- Short push rod that closes the ring finger of a prosthetic hand.
- It joins two parallel 2 mm pins, 20.5 mm apart: the upper on the finger, the lower on a sprung arm in the palm. It turns on both.
- Upper end: in a slot 3.8 mm wide, whose back wall comes within 2.46 mm of the upper pin's centre as the finger closes. With the finger shut, a coil spring of 2.65 mm radius lies 3.7 mm below the upper pin and 3.95 mm to the palm side.
- Lower end: a leg of another spring passes on the thumb side, its near face 1.4 mm from the rod's middle plane. On the other side the part that carries the arm has a wall 3 mm from that plane.
- Normal thrust about 7 N; about 100 N when a knock on the finger turns the motor back.
- Indoors. 40 a year.

In daily use the rod carries only 7 N, so the knock sizes it. Printed flat and solid in ABS, with every layer running from eye to eye, it avoids an outside laser job.

The bar is 3.4 mm wide and 3.3 mm thick, which leaves 0.25 mm a side in the slot. A hollow of 3 mm radius clears the knuckle's coil and leaves 2.65 mm of width. There 100 N gives 11 MPa, and about 10 more from being off centre.

At the foot the thumb-side flank is cut back to 0.9 mm from the middle plane, so the spring's leg passes with 0.5 mm to spare. That makes the lower eye the weakest place: its land is 1.75 mm long, and 100 / (2 × 1.75) = 29 MPa comes near the strength of ABS. It is acceptable for a rare knock and worth testing.

Both eyes are drilled to 2.05 mm in one jig and countersunk 0.4 mm.

The model, in OpenSCAD:

```openscad
// Ring rod.

$fn = 96;

PIN = 2;
PLAY = 0.25;  // between printed faces
BAR_T = 3.3;  // links and rods: thickness, half width, eye
BAR_R = 1.7;
EYE_R = 2.4;
ROD_PLAY = 0.05;  // the land between the countersinks lets a rod lean 1.1 degrees each way on its pins
ROD_SINK = 0.4;
ROD_TOP_R = 2.25;  // a rod's top eye, and the hollow that clears the knuckle spring when the finger is shut
ROD_RELIEF = 3;
ROD_FOOT_X = 0.9;  // the flank of a rod's foot that has a spring's leg beside it
KNUCKLE_TRAVEL = 85;
DRIVE_R = 5.4;  // drive pin in the knuckle discs, from +y toward +z
DRIVE_ANGLE = 222;
ARM_R = 6.5;  // the arms that push the rods
ARM_ANGLE = 214;
COUPLING_AT = [1.7, -20.5];  // y and z from the ring finger's knuckle

function polar(r, angle) = r * [cos(angle), sin(angle)];

SHUT_KNUCKLE = polar(-DRIVE_R, DRIVE_ANGLE - KNUCKLE_TRAVEL);  // from a rod's top eye

foot = -norm(polar(DRIVE_R, DRIVE_ANGLE) - COUPLING_AT - polar(ARM_R, ARM_ANGLE));

// The rod seen along x, with y to the right and z up.
module side() {
    difference() {
        union() {
            translate([-BAR_R, foot]) square([2 * BAR_R, -foot]);
            circle(ROD_TOP_R);
            translate([0, foot]) circle(EYE_R);
        }
        translate(SHUT_KNUCKLE) circle(ROD_RELIEF);
    }
}

// A hole along x between two flanks, countersunk at both ends.
module rod_bore(z, from, to) {
    r = (PIN + ROD_PLAY) / 2;
    lead = ROD_SINK + PLAY;
    depth = to - from + 2 * PLAY;
    translate([from - PLAY, 0, z])
        rotate([0, 90, 0])
            rotate_extrude()
                polygon([
                    [0, 0], [r + lead, 0], [r, lead],
                    [r, depth - lead], [r + lead, depth], [0, depth]
                ]);
}

difference() {
    rotate([90, 0, 90])
        linear_extrude(BAR_T, center = true)
            side();

    // room for the spring's leg beside the foot
    rotate([90, 0, 0])
        linear_extrude(6, center = true)
            polygon([
                [ROD_FOOT_X, foot - 3], [4, foot - 3],
                [4, foot + 9], [ROD_FOOT_X, foot + 4]
            ]);

    rod_bore(0, -BAR_T / 2, BAR_T / 2);
    rod_bore(foot, -BAR_T / 2, ROD_FOOT_X);
}
```
